- A hand latch that holds a food box's lid down. Each box has four, so 800,000 a year.
- Datum: the pivot axis, level.
- Pivot: a 2.4 mm wire with 61 mm between its cranked ends, bowed by 0.7 mm when free. Held to a bow of 0.3 mm, it presses back with 25 N. It can spring down by 0.3 mm, at about 70 N.
- Catch: a round edge 2.5 mm in diameter on the body. Latched, its centre is 6.25 mm below the axis and 1.05 mm inboard; with the lid pressed onto its stop, 6.15 mm below.
- Lid, inboard of the axis: a face at 2.8 mm; an edge at 0.2 mm, 2.4 to 4.9 mm below.
- Body wall: 7.7 mm inboard or more, and 10 mm from 21 mm below the axis.
- It must snap shut, hold 34 N, and open with a fingertip. A thumb may press with 40 N anywhere on it.
- Wet, salty and acid use; bare fingers touch every edge.

The flap is one piece of quarter-hard 304 strip, 0.7 mm thick and 60 mm long, from a progressive die.

Its top is a curl of 290 degrees with a 2.7 mm bore, which holds the bowed wire without rattle. It is stamped as an open U and closed once the wire is in.

The hook's upper face lies 7.59 mm from the axis, just touching the latched catch. A ridge 0.45 mm high stands on it, 1.3 mm inboard of the axis when the web is plumb. Latched, the web leans in by 10.4 degrees, which puts the ridge 2.6 mm inboard, behind the catch. With the lid on its stop, the ridge still needs 0.28 mm to pass, within the wire's 0.3 mm. Its inboard flank slopes at 25 degrees for closing, the other at 35 degrees for holding.

Below the hook, the tab flares out by 10 degrees and its lip by 25 more, so a fingertip fits behind. The tip is 25 mm below the axis, about three times the hook's distance. A 40 N thumb there causes some 150 MPa; the strip yields at 515 MPa. The lower corners are rounded to 12 mm, and a bead on the lip gives grip.

The die leaves the blanked edges square, with a burr that can cut bare fingers. So the flaps are tumbled before the wire goes in, until every edge is free of burr and rounded to about 0.2 mm. The media are ceramic, in pieces too big to lodge in the open U. The model shows the edges square, as they are before tumbling.

The model, in FreeCAD:

```python
"""Flap, drawn with its web plumb and the lid toward +y. Latched, its tip is swung in by 10.4 degrees.

With less curl, the rest of it stands out straight, as it does before the wire is in.
"""

from math import cos, hypot, radians, sin, tan

import FreeCAD as App
import Part
from FreeCAD import Vector

HEIGHT = 69
CORNER = 28
SHEET = 0.5
LEDGE = 4
LEDGE_DROP = 4.4
ROLL = 2.5
LAND_R = CORNER - LEDGE
ROLL_R, ROLL_Z = CORNER - ROLL / 2, HEIGHT - LEDGE_DROP - ROLL / 2  # middle of the roll that the flaps catch
LID_PLAY = 0.5  # gap between the lid's skirt and the body inside it
SKIRT_R = LAND_R + LID_PLAY + SHEET
GASKET_H = 6.5
SQUEEZE = 1.3  # the lid's travel when latched, against about 125 N dry and 50 N wet
LID_Z = HEIGHT + GASKET_H + SHEET
WIRE = 2.4
STAND_OFF = 2.8
WIRE_DROP = 5.1
PIVOT_R, PIVOT_Z = SKIRT_R + STAND_OFF, LID_Z - WIRE_DROP
BOW = 0.3
FLAP_L, STRIP, HOOK_IN = 60, 0.7, 4.8
CURL_TURN = 290
TAB, TAB_FLARE, TAB_CORNER, LIP, LIP_TURN, LIP_FILLET = 11, 10, 12, 7.5, 25, 3
EMBOSS_L, EMBOSS_SLOPE, EMBOSS_FILLET = 42, 45, 0.4
BEAD_IN, BEAD_W, BEAD_H = 2.5, 1.5, 0.4  # a grip for the thumb
RIDGE_IN, RIDGE_W, RIDGE_H = 1.3, 0.7, 0.45
CATCH, LEAD_IN = 35, 25  # slopes of the ridge's flanks
CURL_R = (WIRE + BOW + STRIP) / 2
HOOK_DROP = hypot(PIVOT_R - ROLL_R, PIVOT_Z - SQUEEZE - ROLL_Z) + ROLL / 2
curl = CURL_TURN
ridge_slopes = (CATCH, LEAD_IN)

half = STRIP / 2


def down(length, flare):
    """A step down the tab, leaning outwards, away from the lid, by the flare."""
    return Vector(0, -length * sin(radians(flare)), -length * cos(radians(flare)))


def beside(line, distance):
    """The polyline moved to its left, with sharp corners."""
    normals = [Vector(0, a.z - b.z, b.y - a.y).normalize() for a, b in zip(line, line[1:])]
    return [p + (m + n) * (distance / (1 + m.dot(n)))
            for p, m, n in zip(line, normals[:1] + normals, normals + normals[-1:])]


def on_curl(radius, turn):
    """A point of the eye, after a turn from the top of the web."""
    return Vector(0, -radius * cos(radians(turn)), radius * sin(radians(turn)))


def tilted(angle):
    """A plane through the tip, with y up the tab."""
    return App.Placement(tip, App.Rotation(Vector(1, 0, 0), 90 - angle))


def slot(length, width, y, z):
    """A round-ended outline along x, with its middle at y and z."""
    r = width / 2
    x = length / 2 - r
    a, b = Vector(-x, y - r, z), Vector(x, y - r, z)
    c, d = Vector(x, y + r, z), Vector(-x, y + r, z)
    return Part.Wire([
        Part.LineSegment(a, b).toShape(),
        Part.Arc(b, Vector(x + r, y, z), c).toShape(),
        Part.LineSegment(c, d).toShape(),
        Part.Arc(d, Vector(-x - r, y, z), a).toShape(),
    ])


heel, toe = Vector(0, -CURL_R, -HOOK_DROP - half), Vector(0, HOOK_IN, -HOOK_DROP - half)
knee = toe + down(TAB, TAB_FLARE)
tip = knee + down(LIP, TAB_FLARE + LIP_TURN)
tab_plane = tilted(TAB_FLARE + LIP_TURN / 2)
hook_plane = App.Placement(Vector(0, 0, toe.z), App.Rotation())
lip_plane = tilted(TAB_FLARE + LIP_TURN)

web = [tip, knee, toe, heel, Vector(0, -CURL_R, 0)]
left, right = beside(web, half), beside(web, -half)

outer, inner = CURL_R + half, CURL_R - half
end = [on_curl(outer, curl), on_curl(inner, curl)]
if curl < CURL_TURN:
    ahead = Vector(0, sin(radians(curl)), cos(radians(curl)))
    rest = ahead * (CURL_R * radians(CURL_TURN - curl))
    end = [end[0], end[0] + rest, end[1] + rest, end[1]]

profile = Part.Wire(
    Part.makePolygon(right[::-1] + left).Edges
    + [Part.Arc(on_curl(outer, 0), on_curl(outer, curl / 2), on_curl(outer, curl)).toShape()]
    + Part.makePolygon(end).Edges
    + [Part.Arc(on_curl(inner, curl), on_curl(inner, curl / 2), on_curl(inner, 0)).toShape()]
)
flap = Part.Face(profile).translated(Vector(-FLAP_L / 2, 0, 0)).extrude(Vector(FLAP_L, 0, 0))

# bends, positive to the left
for i, bend in ((1, LIP_FILLET), (2, STRIP + half), (3, -STRIP - half)):
    for corner, radius in ((left[i], abs(bend - half)), (right[i], abs(bend + half))):
        edge = min(flap.Edges, key=lambda e: e.CenterOfMass.distanceToPoint(corner))
        flap = flap.makeFillet(radius, [edge])

# round corners
blank = Part.makeBox(
    FLAP_L, FLAP_L, 2 * FLAP_L,
    Vector(-FLAP_L / 2, -half * sin(radians(LIP_TURN / 2)), -FLAP_L),
)
blank = blank.makeFillet(TAB_CORNER, [e for e in blank.Edges if e.Length > 1.5 * FLAP_L])
blank.Placement = tab_plane
flap = flap.common(blank)

# embossed ridge and bead
for middle, y, width, height, slopes in (
    (hook_plane, RIDGE_IN, RIDGE_W, RIDGE_H, ridge_slopes),
    (lip_plane, BEAD_IN, BEAD_W, BEAD_H, 2 * [EMBOSS_SLOPE]),
):
    near, far = (height / tan(radians(slope)) for slope in slopes)
    for side in (half, -half):
        foot = slot(EMBOSS_L + near + far, width + near + far, y + (far - near) / 2, side)
        top = slot(EMBOSS_L, width, y, side + height)
        emboss = Part.makeLoft([foot, top], True, True)
        emboss.Placement = middle
        flap = flap.fuse(emboss) if side > 0 else flap.cut(emboss)

        def on_rim(edge):
            """Whether the edge goes round the foot or the top of the embossing."""
            p = middle.inverse().multVec(edge.CenterOfMass)
            return (
                abs(p.x) < EMBOSS_L / 2 + width
                and abs(p.y - y) < width + far
                and min(abs(p.z - side), abs(p.z - side - height)) < 1e-3
            )

        flap = flap.makeFillet(EMBOSS_FILLET, [e for e in flap.Edges if on_rim(e)])

# The blanked edges are drawn square; tumbling frees them of burr and rounds them to about 0.2 mm.
result = flap
Part.show(result)
```
